A wall lamp's swing arm stands on two tubular standoffs, which pass through a thin cosmetic pan. This hidden part, directly behind the pan, takes the arm's load to the wall bracket. Datum: the pan's centre, x across, to the right as seen from the wall, y up.

- Standoffs: M10 threads at (0, ±19), each with a nut and a 16 mm toothed washer.
- Wall bracket: M4 studs at (0, ±41); its feet, 44 mm wide, bear on the back.
- Also carries an M4 earth stud at (0, 0), M4 studs for a cord clamp at (±10, −64), and an M3 stud for an 18 × 17 mm terminal block at (37, −12).
- Load: 10.6 N m from the arm, as about 280 N push and pull at the standoffs; 156 N cord pull at the clamp.
- Room inside the pan: 112 × 176 mm.
- Dry room, out of sight; 30,000 a year.

The plate has to bridge 22 mm from each standoff to the nearest bracket stud. The studs react 10.6 N m / 82 mm = 130 N, so bending at a standoff hole is about 130 × 22 = 2.9 N m. Across the 39.7 mm left beside the hole, 2.5 mm sheet sees 69 MPa; 1.5 mm would see about 190 MPa.

I use galvanised DX51D, because nobody sees the part and it then needs no plating. One press stroke pierces and blanks it.

The body is 50 mm wide and runs from y = −72 to 50, just far enough to take the cord clamp below and the upper bracket stud. A 24 mm high ear reaches out to x = 48 for the terminal block, which saves widening the whole plate. Corners have 3 mm radii for the die.

Standoff holes are 10.3 mm and bracket-stud holes 5 mm, for clearance. The 4 and 3 mm holes take self-clinching studs, so nothing has to be held from the front.

The model, in FreeCAD:

```python
"""Backing plate."""

import FreeCAD as App
import Part
from FreeCAD import Vector

STUD_PITCH = 82
STUD_D = 4
STUD_CLEAR = 5
BACKING_W = 50
BACKING_TOP = 50
BACKING_FOOT = -72
BACKING_T = 2.5
CORNER = 3
CLAMP_Y = -64
CLAMP_PITCH = 20
BLOCK_X, BLOCK_Y, EAR_W, EAR_END, BLOCK_STUD_D = 37, -12, 24, 48, 3  # the terminal block stands on an ear of the backing plate, M3
LAMP_CLEAR = 10.3
PORT_Z = 9.5
RISE = 2 * PORT_Z  # from the pan's centre to each standoff
CLAMP_STUDS = [(side * CLAMP_PITCH / 2, CLAMP_Y) for side in (1, -1)]

ear = Part.makeBox(EAR_END, EAR_W, BACKING_T, Vector(0, BLOCK_Y - EAR_W / 2, 0))
blank = Part.makeBox(
    BACKING_W, BACKING_TOP - BACKING_FOOT, BACKING_T, Vector(-BACKING_W / 2, BACKING_FOOT, 0)
)
blank = blank.fuse(ear).removeSplitter()
upright = [e for e in blank.Edges if e.BoundBox.ZLength > BACKING_T / 2]
blank = blank.makeFillet(CORNER, upright)

holes = []
for diameter, points in [
    (BLOCK_STUD_D, [(BLOCK_X, BLOCK_Y)]),
    (STUD_D, [(0, 0), *CLAMP_STUDS]),  # the earth stud and the cord clamp's
    (STUD_CLEAR, [(0, -STUD_PITCH / 2), (0, STUD_PITCH / 2)]),
    (LAMP_CLEAR, [(0, -RISE), (0, RISE)]),
]:
    for x, y in points:
        holes.append(Part.makeCylinder(diameter / 2, BACKING_T + 2, Vector(x, y, -1)))

plate = blank.cut(holes)

result = plate
Part.show(result)
```
